Outer half of the armour round a walking toy's right leg.
- Datum: the upright plane where the leg's two shells meet, height above the floor, and fore-and-aft distance y from the drive's crank axis (rearward positive).
- Leg bar: it carries all the load, inboard of the meeting plane. Its flat web lies 8.8 to 10.6 mm inboard and has two holes: 4.5 mm at y = -4.4, height 88, and 2.6 mm at y = -5.8, height 60. Along its front and rear edges, walls rise from the web toward the outer shell, to 2.1 mm short of the meeting plane at the large hole and 3.5 mm at the small one. Between them a pillar centred on the large hole may be 6.1 mm thick at the web, and one on the small hole 3.8 mm. The shells are located only by this web.
- Inner shell: screws come from its side, 2.3 x 8 mm, at the 4.5 mm hole and at y = -14.3, height 47.5.
- Boot: centred on the meeting plane, 21.6 mm to a side at height 18 and 16.3 at height 33. It swings 7 degrees each way about y = -6.5, height 25.
- Torso: keep below height 108 at the meeting plane.
- Handled and dropped by children. 100,000 a year.

The shell carries no weight but must sit firmly on the bar. Two pillars reach 8.8 mm past the meeting plane and bear on the web. They are 5.6 and 3.6 mm thick there, and so stand clear between the bar's walls, the thinner one by only 0.1 mm. One goes on through the large hole as a 4.4 mm spigot, which takes the thigh screw. The other ends in a 2.5 mm peg in the small hole. Together they fix place and angle, and the inner shell clamps the web from its side.

At the shin a boss, tied to the wall by a rib, takes the second screw. Both screws enter from the inside of the leg, so the outside shows none.

The lower end is over 23 mm deep, so that it hangs outside the boot. Its edge is arched, from height 19 in the middle to 37 at the front and 34 at the back, and leaves the boot free to swing. The top closes in a dome at 107.3.

It is injection moulded in ABS with 1.5 mm walls. Knee guard, thigh plate and round discs are raised outward and draw with the shell.

The part in CadQuery (millimetres):

```python
"""Right leg outer.

X is the fore-and-aft distance y of the brief, Y the height above the floor, and Z = 0 the plane where the shells meet.
The outer half is drawn with its wall toward +Z. The last line mirrors it:
its wall then lies toward -Z, and its pillars reach toward +Z, inboard."""

import math
import cadquery as cq

WALL = 1.5
DRAFT, RIB_DRAFT = 1.0, 0.6
PEG = 2.5
SCREW = 2.3
PILOT, BOSS = 1.9, 4.8
LEG_AT = 28.5
LEG = ((16, -23, 23, 23.3, 3.6), (36, -22, 22, 22.4, 3.2), (43, -19, 21, 20.2, 3), (52, -16, 19, 17.5, 3), (62, -16, 16.5, 14.5, 3),
       (75, -16.5, 16, 13.7, 3), (86, -17, 17, 13.5, 3.1), (93, -16.5, 17, 13.2, 3.2), (107.3, -16, 16.5, 12.5, 3.2))  # height, front, back, depth, power
LEG_TOP = 10  # height of the dome that closes the top
LEG_OUTLINE = [(-30, 38), (-17.5, 36.5, 3), (-12.5, 19, 9), (12.5, 19, 9), (17, 33.5, 3), (30, 34.5), (30, 115), (-30, 115)]
KNEE_GUARD, KNEE_RISE = [(-25, 61), (-9, 65.5), (-7, 84, 2), (-25, 86.5)], 1.3
THIGH_PLATE = [(-13.5, 85, 2), (10, 85, 2), (9, 101.5, 3), (-11.5, 101.5, 3)]
SHIN_PLATE = [(-28, 40.5), (-15.5, 42, 2), (-9.5, 60, 2), (-28, 57)]
SHIN_RIDGE, SHIN_CREASES = [(-11.6, 66), (-9.3, 66), (-9, 46), (-11.5, 38.5), (-13.8, 38.5), (-11.3, 46)], (43.5, 53)
LEG_DISCS = ((0, 75, 14, 15.5), (0, 29.5, 21, 24.4))  # y, height, diameter, depth
SHIN_SCREW, SHIN_MEET = (-14.3, 47.5), 2
BAR_AT = 17.9
BAR = 1.8
THIGH_SCREW, BAR_PEG = (-4.4, 88), (-5.8, 60)
BAR_DEPTH = LEG_AT - BAR_AT


def rect(x0, x1, y0, y1):
    return [(x0, y0), (x1, y0), (x1, y1), (x0, y1)]


def outline(corners, z, grow=0.0, lean=0.0):
    """The wire through the corners (x, y, radius) at height z, with its edge moved outward by grow, then inward by lean."""
    spots = [cq.Vector(p[0], p[1], z) for p in corners]
    way = math.copysign(1, sum(a.cross(b).z for a, b in zip(spots, spots[1:] + spots[:1])))
    turns, edges = [], []
    for k, p in enumerate(corners):
        a = (spots[k] - spots[k - 1]).normalized()
        b = (spots[(k + 1) % len(spots)] - spots[k]).normalized()
        bend = math.atan2(a.cross(b).z, a.dot(b))
        corner = spots[k] + cq.Vector(a.y + b.y, -a.x - b.x, 0) * (way * (grow - lean) / (1 + math.cos(bend)))
        radius = 0
        if len(p) > 2:
            side = math.copysign(1, bend * way)
            radius = max(p[2] + grow * side, 0.9 if grow else 0) - lean * side
        reach = radius * math.tan(abs(bend) / 2)
        turns.append((corner - a * reach, a, corner + b * reach))
    for (start, heading, end), (following, _, _) in zip(turns, turns[1:] + turns[:1]):
        if (end - start).Length > 1e-6:
            edges.append(cq.Edge.makeTangentArc(start, heading, end))
        if (following - end).Length > 1e-6:
            edges.append(cq.Edge.makeLine(end, following))
    return cq.Wire.assembleEdges(edges)


def prism(corners, z0, z1, draft=DRAFT, grow=0.0):
    """A prism from z0 to z1 that narrows toward z1 by the draft."""
    lean = (z1 - z0) * math.tan(math.radians(draft))
    return cq.Workplane(obj=cq.Solid.makeLoft([outline(corners, z0, grow), outline(corners, z1, grow, lean)], True))


def post(x, y, d, z0, z1, draft):
    """A round post of diameter d at z0, which narrows toward z1 by the draft."""
    high = abs(z1 - z0)
    return cq.Workplane(obj=cq.Solid.makeCone(d / 2, d / 2 - high * math.tan(math.radians(draft)), high,
                                              cq.Vector(x, y, z0), cq.Vector(0, 0, z1 - z0)))


def upright(x, y, corners):
    """Corners (radius, z) revolved about the vertical through x, y."""
    return cq.Workplane("XZ", origin=(x, y, 0)).polyline(corners).close().revolve(360, (0, 0, 0), (0, 1, 0))


def under(z=0.0):
    return cq.Workplane("XY", origin=(-300, -300, z - 200)).box(600, 700, 200, centered=False)


def pilot(x, y, tip, depth):
    """A boss's hole, with a lead-in for the screw."""
    return upright(x, y, [(0, tip - 1), (SCREW / 2, tip - 1), (SCREW / 2, tip), (PILOT / 2, tip + 0.4),
                          (PILOT / 2 - depth * math.tan(math.radians(RIB_DRAFT)), tip + depth), (0, tip + depth)])


def peg(x, y, tip, root):
    return upright(x, y, [(0, tip), (PEG / 2 - 0.3, tip), (PEG / 2, tip + 0.3), (PEG / 2, root), (0, root)])


def arch(y, x0, x1, mid, high, power, slope):
    """Half a section across Y: x0 to x1 wide at height mid. power: 2 an ellipse, 4 nearly square; slope: the draft at its feet."""
    x, half = (x0 + x1) / 2, (x1 - x0) / 2
    lean = min(slope * abs(high), 0.6 * half)
    turns = [k * math.pi / 400 for k in range(401)]
    rise = [math.sin(t) ** (2 / power) if 0 < k < 400 else 0 for k, t in enumerate(turns)]
    fine = [(x - (half - lean * r) * math.copysign(abs(math.cos(t)) ** (2 / power), math.cos(t)), mid + high * r) for t, r in zip(turns, rise)]
    run = [0]
    for a, b in zip(fine, fine[1:]):
        run.append(run[-1] + math.dist(a, b))
    points = [fine[0]]
    for k in range(1, 12):
        s = run[-1] * k / 12
        i = sum(r <= s for r in run) - 1
        points.append([a + (b - a) * (s - run[i]) / (run[i + 1] - run[i]) for a, b in zip(fine[i], fine[i + 1])])
    points.append(fine[-1])
    ways = [cq.Vector(lean, 0, way * high).normalized() * (run[-1] / 12) for way in (1, -1)]
    return cq.Edge.makeSpline([cq.Vector(p[0], y, p[1]) for p in points], tangents=ways, parameters=list(range(13)), scale=False)


def domed(row, depth):
    """Rows that close an end in a dome."""
    y, x0, x1, high, power = row
    x = (x0 + x1) / 2
    return [(y + depth * (1 - math.sqrt(1 - f * f)), x + (x0 - x) * f, x + (x1 - x) * f, high * f, power)
            for f in (0.12, 0.2, 0.3, 0.4, 0.5, 0.6, 0.7, 0.8, 0.87, 0.93, 0.97, 0.99, 1)]


def even(rows, count=24):
    """Rows at even steps, on curves that pass through the given ones and never overshoot them."""
    steps = [math.hypot(b[0] - a[0], max(abs(v - u) for u, v in zip(a[1:4], b[1:4]))) for a, b in zip(rows, rows[1:])]
    rates = [[(v - u) / h for u, v in zip(a, b)] for a, b, h in zip(rows, rows[1:], steps)]
    slopes = [rates[0], *([2 * p * q / (p + q) if p * q > 0 else 0 for p, q in zip(a, b)] for a, b in zip(rates, rates[1:])), rates[-1]]
    out = []
    for i in range(count):
        s, k = i * sum(steps) / (count - 1), 0
        while k < len(steps) - 1 and s > steps[k]:
            s, k = s - steps[k], k + 1
        t, h = s / steps[k], steps[k]
        out.append([(1 + 2 * t) * (1 - t) ** 2 * a + t * (1 - t) ** 2 * h * p + t * t * (3 - 2 * t) * b + t * t * (t - 1) * h * q
                    for a, b, p, q in zip(rows[k], rows[k + 1], slopes[k], slopes[k + 1])])
    return out


def slopes_of(rows, k):
    a, b = rows[max(k - 1, 0)], rows[min(k + 1, len(rows) - 1)]
    return [(b[i] - a[i]) / (b[0] - a[0]) for i in range(1, 4)]


def leg_skin(wall=0.0):
    """Half the sculpted leg, wall under its skin. It reaches 1 past the parting."""
    rows = [(r[0], *(v + wall * math.hypot(1, s) * way for v, s, way in zip(r[1:4], slopes_of(LEG, k), (1, -1, -1))), r[4])
            for k, r in enumerate(LEG)]
    top = rows[-1]
    rows = even(rows[:-1] + domed((top[0] - wall, *top[1:]), wall - LEG_TOP)[::-1])
    sections = []
    for k, (y, x0, x1, high, power) in enumerate(rows):
        steep = min(math.hypot(1, max(map(abs, slopes_of(rows, k)[:2]))), 4)
        sections.append(cq.Wire.assembleEdges([
            arch(y, x0, x1, -1, high + 1, power, math.tan(math.radians(1.5)) * steep),
            cq.Edge.makeLine(cq.Vector(x1, y, -1), cq.Vector(x0, y, -1)),
        ]))
    return cq.Workplane(obj=cq.Solid.makeLoft(sections))


def panel(skin, corners, z0=-0.5, draft=DRAFT):
    """What lies of a body behind an outline: a raised plate, when the body is a little larger than the shell."""
    return skin.intersect(prism(corners, z0, 30, draft))


def leg_room(wall):
    # the knee's prism ends above the skin, just before its rounded corner narrows to a point
    knee = leg_skin(wall - KNEE_RISE).intersect(prism(KNEE_GUARD, -2, 14.5, 3, -wall))
    room = leg_skin(wall).union(knee)
    for y, z, d, depth in LEG_DISCS:
        room = room.union(post(y, z, d - 2 * wall, 9, depth - wall, 4))
    return room


# the skin with its raised plates
shin_plate = panel(leg_skin(-0.6), SHIN_PLATE)
for z in SHIN_CREASES:
    shin_plate = shin_plate.cut(prism(rect(-30, 0, z - 0.3, z + 0.3), -2, 30, -DRAFT))
raised = leg_skin(-1)
half = (
    leg_skin()
    .union(panel(leg_skin(-KNEE_RISE), KNEE_GUARD, draft=3))
    .union(shin_plate)
    .union(raised.intersect(prism(SHIN_RIDGE, 6, 24)))
    .union(panel(raised, THIGH_PLATE, 2))
    .intersect(prism(LEG_OUTLINE, -2, 30))
)

# the discs at the knee and the ankle, each with a rounded rim and a groove
for y, z, d, depth in LEG_DISCS:
    disc = upright(y, z, [(0, 9), (d / 2, 9), (d / 2 - (depth - 9) * 0.04, depth), (d / 4 + 0.8, depth),
                          (d / 4 + 0.4, depth - 0.5), (d / 4, depth), (0, depth)])
    half = half.union(disc.edges(cq.selectors.RadiusNthSelector(-2)).fillet(1.2))

half = half.cut(leg_room(WALL)).cut(under())

# the bosses and the tie, as far as they lie inside the shell
x, y = SHIN_SCREW
ribs = (
    prism(rect(x - 8, x, y - 2, y + 2), 0.3, 38, -RIB_DRAFT)
    .union(post(x, y, BOSS, -SHIN_MEET, 40, -RIB_DRAFT))
    .union(post(*THIGH_SCREW, BOSS + 0.8, BAR - BAR_DEPTH, 30, -RIB_DRAFT))
    .union(post(*BAR_PEG, 3.6, BAR - BAR_DEPTH, 30, -RIB_DRAFT))
    .intersect(leg_room(WALL / 2).union(under(-0.01)))
)

half = (
    half.union(ribs)
    .union(post(*THIGH_SCREW, BOSS - 0.4, BAR - BAR_DEPTH, 0.1 - BAR_DEPTH, 1))
    .union(peg(*BAR_PEG, 0.2 - BAR_DEPTH, 0))
    .cut(pilot(*SHIN_SCREW, -SHIN_MEET, 11))
    .cut(pilot(*THIGH_SCREW, 0.1 - BAR_DEPTH, 18))
)

result = half.mirror("XY")
```
